On a toy robot the motor lead runs up past the outside of a frame rail. A clip has to keep it there, away from the moving legs. The child fits the clip after the lead is in place, without tools.

Datum: centre of a rail hole at the rail's outer face, x along the rail, z into the rail.

- The rail is 9.8 mm thick. The hole has a 7.6 mm bore and, at each face, a mouth 8.4 mm wide and 1.2 mm deep with a 0.4 mm cone.
- The next hole, at x = 10 mm, is the same. A shaft turns in it, its end 2.9 mm inside the rail's face.
- The lead is two 1.5 mm cores side by side, 3 mm wide along the rail. It crosses at x = 8 mm, with its centre 1.5 mm off the face.
- The lead must not be pinched, nor slip out when it is tugged lightly.
- 50,000 a year, indoor use.

The lead needs a channel beside the hole, so the clip is a plate on a peg. The plate is 20 by 9.9 mm and 1.8 mm thick, and stands 3.2 mm off the rail. That leaves the 1.5 mm cores loose.

At the far end a lip rises 3 mm from the plate. That leaves 0.2 mm to the plane of the rail's face. The lip stands over the mouth of the next hole, with no rail behind the gap: a lip of 1.8 mm would leave 1.4 mm, just under a core's thickness, and a core need only sag 0.1 mm into the mouth to slip out. Under the 3 mm lip it would have to sag 1.5 - 0.2 = 1.3 mm, in a mouth that is 7.3 mm long at the lip's near edge and 4.6 mm at its far one. A light tug pulls the lead straight and doesn't kink it so sharply, so the lip holds it. The clip goes on over the lead, so nothing has to pass the lip. Between neck and lip there are 7.6 mm for the 3 mm wide lead.

The peg is a cross 7.5 mm long. Two opposite ribs measure 7.7 mm and grip the bore, and the other two measure 7.6 mm, so the hole can spring oval. The neck rests on the rail's face, and a step 8.2 mm across centres it in the mouth.

Polypropylene lets the plate flex without cracking. Peg, neck and lip all rise from one side of the plate with draft, so a plain two-part injection mould makes it.

CAD program (CadQuery, mm):

```python
"""Lead clip."""

import cadquery as cq

PITCH = 10
WIDE = 9.9
DRAFT = 1
LAND = 2.8  # the tips of the peg's ribs are left without draft over this length
BORE = 7.6
MOUTH, MOUTH_DEEP, MOUTH_CONE = 8.4, 1.2, 0.4
PEG_D, PEG_ARM, PEG_LONG = 7.7, 1.6, 7.5  # two opposite ribs spring the wall of a hole oval, and pull out by a child's hand
PEG_GUIDE = BORE  # across the other two ribs: the wall draws in on them as it goes oval
LEAD_IN = 0.4
COLLAR_D = 8.2
CLIP_LONG, CLIP_PLATE, CLIP_GAP, CLIP_NECK_ARM = 20, 1.8, 3.2, 2.4
CLIP_LIP = (1.4, 4, 3)  # thick, wide, high; it ends 0.2 short of the rail's face, to keep the lead in


def turned(*profile):
    """A body of revolution about Z from (radius, z) points."""
    return cq.Workplane("XZ").polyline(profile).close().revolve(360, (0, 0, 0), (0, 1, 0))


def drafted_cross(arm, length, *rim):
    """A cross from z = 0 up whose arms thin by the draft and end at a turned rim of (radius, z) points."""
    arms = (
        cq.Sketch()
        .rect(PITCH, arm)
        .rect(arm, PITCH)
        .clean()
        .vertices(cq.selectors.BoxSelector((-arm, -arm, -1), (arm, arm, 1)))
        .fillet(0.4)
        .reset()
    )
    return (
        cq.Workplane("XY")
        .placeSketch(arms)
        .extrude(length, taper=DRAFT)
        .intersect(turned((0, 0), *rim, (0, length)))
    )


def upright_peg():
    """The peg as it stands on a moulding's face, along the pull of the mould."""
    root = MOUTH_DEEP + MOUTH_CONE
    grip, guide = (
        drafted_cross(
            PEG_ARM + 0.1,
            PEG_LONG,
            (tip + 0.1, 0),
            (tip, root),
            (tip, root + LAND),
            (tip - 0.05, PEG_LONG - LEAD_IN),
            (tip - LEAD_IN, PEG_LONG),
        )
        for tip in (PEG_D / 2, PEG_GUIDE / 2)
    )
    ribs = cq.Workplane("XY").box(PITCH, 2 * PEG_ARM, PEG_LONG, centered=(True, True, False))
    return grip.intersect(ribs).union(guide)  # the two ribs along X grip


reach = CLIP_LONG - WIDE
plate = (
    cq.Workplane("XY")
    .slot2D(CLIP_LONG, WIDE)
    .extrude(CLIP_PLATE, taper=DRAFT)
    .mirror("XY")
    .translate((reach / 2, 0, -CLIP_GAP))
    .faces("<Z")
    .edges()
    .fillet(0.6)
)

neck = CLIP_GAP + MOUTH_DEEP
collar = drafted_cross(
    CLIP_NECK_ARM,
    neck,
    (MOUTH / 2 + 0.4, 0),
    (MOUTH / 2 + 0.3, CLIP_GAP),
    (COLLAR_D / 2, CLIP_GAP),
    (COLLAR_D / 2 - 0.05, neck),
).translate((0, 0, -CLIP_GAP))

lip = (
    cq.Workplane("XY")
    .rect(CLIP_LIP[0], CLIP_LIP[1])
    .extrude(CLIP_LIP[2], taper=DRAFT)
    .translate((reach + 2 + CLIP_LIP[0] / 2, 0, -CLIP_GAP))
)

result = plate.union(collar).union(upright_peg()).union(lip)
```
